- This belt runs from the outer side of a leg prosthesis round the wearer's back to a buckle, and keeps the leg from dropping.
- Datum: the pivot on the socket, a round neck of 8 mm with 5.2 mm under its head. A 3 mm leather tab shares that neck.
- With the path laid flat, the buckle end lies 442 mm along and 201 mm to the side of the pivot, heading 42 degrees off the start.
- On the way the body turns it through five bends, with radii of 150, 62, 92, 64 and 40 mm.
- Buckle: for 25 mm straps, with a plate 22 mm wide and two 4 mm rivets, 10 and 21 mm from the belt's end.
- Pull: 150 N. Pressure on the skin should stay under 0.06 MPa.
- Worn all day against sweat; 200 a year.

Leather 2 mm thick follows the hip and is kind to skin. It is cut flat by laser, so the crooked path costs nothing extra.

Width settles the comfort. Round the 64 mm bend, 150 N on a 25 mm strap presses at 0.094 MPa. At 55 mm it is 0.043 MPa, so the belt widens to about 55 mm over the back. At the 40 mm bend a belt already narrowing toward the buckle, about 45 mm wide where the bend starts and 35 mm where it ends, would press at 0.08 to 0.11 MPa under the full pull and miss the limit. So the belt widens further, to at least 65 mm all through that bend, which brings 0.058 MPa, and only then comes down to 25 mm over the next 40 mm. It narrows to 24 mm at the buckle and to about 22 mm at the pivot.

The pivot hole is 8.3 mm, free to turn on the 8 mm neck. Beside it about 13 mm of leather remains, and 150 N on 26 mm² is under 6 MPa even without the tab. The end bulges beyond the hole, which leaves nearly 7 mm against tearing out. Two 4.2 mm holes take the rivets. The whole belt is about 535 mm long, measured down its middle.

The model, in CadQuery:

```python
"""Belt. The pivot is at (-5, -7), not at the origin; z = 0 is the face toward the wearer."""

import math
import cadquery as cq

TAB_PIVOT = (-5, -7)
BELT_BENDS = [(30, -10, 0, 40, 150), (156, -32, 27, 39, 62), (208, 6, 54, 39, 92), (276, 63, 29, 69, 64), (349, 124, 41, 40, 40)]  # behind the socket
BELT_END, BELT_END_HEADING = (437, 194), 42
BELT_T = 2
BELT_ROWS = [(-11, -17, -11, 3, -5), (0, -20, 2, 3, 0), (16, -27, 20, -3.5, 0), (33, -37, 42, -4, 0), (50, -48, 66, -1, 0), (72, -57, 90, -4, 0),
             (98, -63, 114, -9, 0), (124, -66, 134, -12, 0), (148, -62, 151, -11, 0), (172, -50, 165, -4, 0), (197, -31, 178, 9, 0), (224, -10, 192, 26, 0),
             (263, 18, 228, 59, 0), (301, 48, 265, 90, 0), (345, 86, 309, 127, 0),
             (370, 98, 327, 147, 0), (395, 115, 352, 164, 0),  # these two keep it 65 mm wide all through the last bend
             (403, 135, 373, 169, 0), (412, 154, 395, 173, 0), (425, 166, 408, 185, 0), (445, 185, 429, 203, 0)]
BUCKLE_RIVETS = (-10, -21)
ROSETTE_NECK_D = 8


def blend(rows, x):
    """The row at x, on smooth curves through the given rows."""
    k = min(int(x), len(rows) - 2)

    def slope(i):
        a, b = max(i - 1, 0), min(i + 1, len(rows) - 1)
        return [(q - p) / (b - a) for p, q in zip(rows[a], rows[b])]

    t = x - k
    return [(1 + 2 * t) * (1 - t) ** 2 * a + t * (1 - t) ** 2 * p + t * t * (3 - 2 * t) * b + t * t * (t - 1) * q
            for a, b, p, q in zip(rows[k], rows[k + 1], slope(k), slope(k + 1))]


def polar(centre, angle, along):
    return centre[0] + along * math.cos(math.radians(angle)), centre[1] + along * math.sin(math.radians(angle))


def swept(bends, u, v):
    """For each bend that a point of the flat strap has entered: the bend, its direction, and the angle passed."""
    for bend in bends:
        way = cq.Vector(*polar((0, 0), bend[2], 1), 0)
        passed = cq.Vector(u - bend[0], v - bend[1], 0).dot(way) / bend[4]
        yield bend, way, min(max(passed, 0), math.radians(bend[3]))
        if passed < math.radians(bend[3]):
            return


def folded(bends, u, v, w):
    """Where the point u, v of a flat strap, w above its inner face, lies once it is bent."""
    point = cq.Vector(u, v, w)
    for bend, way, angle in reversed(list(swept(bends, u, v))):
        centre = cq.Vector(bend[0], bend[1], -bend[4])
        axis = cq.Vector(-way.y, way.x, 0)
        arm = point - way * (angle * bend[4]) - centre
        c, s = math.cos(angle), math.sin(angle)
        point = centre + arm * c + axis.cross(arm) * s + axis * (axis.dot(arm) * (1 - c))
    return point


def on_strap(bends, u, v, w):
    here = folded(bends, u, v, w)
    return cq.Plane(here, folded(bends, u + 0.01, v, w) - here, folded(bends, u, v, w + 1) - here)


def across(row, t):
    """The point t of the way across a row."""
    u0, v0, u1, v1, bulge = row
    rise = 4 * t * (1 - t) * bulge / math.hypot(u1 - u0, v1 - v0)
    return u0 + (u1 - u0) * t + (v1 - v0) * rise, v0 + (v1 - v0) * t - (u1 - u0) * rise


def close_rows(rows):
    return [blend(rows, k / 6) for k in range(6 * len(rows) - 5)]


def strap(bends, w, thickness, rows):
    """A layer of leather or felt through rows."""
    def curve(points):
        return cq.Edge.makeSpline(points, parameters=list(range(7)))

    def edge_points(row):
        return [[folded(bends, *across(row, t / 6), h) for t in range(7)] for h in (w, w + thickness)]

    def cut_across(row):
        under, over = edge_points(row)
        return cq.Wire.assembleEdges([curve(under), cq.Edge.makeLine(under[-1], over[-1]),
                                      curve(over[::-1]), cq.Edge.makeLine(over[0], under[0])])

    # the curved first row has no flat end, so both ends are ruled faces
    sides = cq.Solid.makeLoft([cut_across(row) for row in rows]).Faces()
    ends = [cq.Face.makeRuledSurface(*[curve(points) for points in edge_points(row)]) for row in (rows[0], rows[-1])]
    return cq.Solid.makeSolid(cq.Shell.makeShell(sides + ends))


RIVET_SPOTS = [polar(BELT_END, BELT_END_HEADING, u) for u in BUCKLE_RIVETS]
RIVET_HOLE_D, PIVOT_HOLE_D = 4.2, ROSETTE_NECK_D + 0.3

belt = cq.Workplane(obj=strap(BELT_BENDS, 0, BELT_T, close_rows(BELT_ROWS)))
belt = belt.cut(cq.Workplane("XY").center(*TAB_PIVOT).circle(PIVOT_HOLE_D / 2).extrude(5, both=True))
for spot in RIVET_SPOTS:
    belt = belt.cut(cq.Workplane(on_strap(BELT_BENDS, *spot, 0)).circle(RIVET_HOLE_D / 2).extrude(5, both=True))

result = belt
```
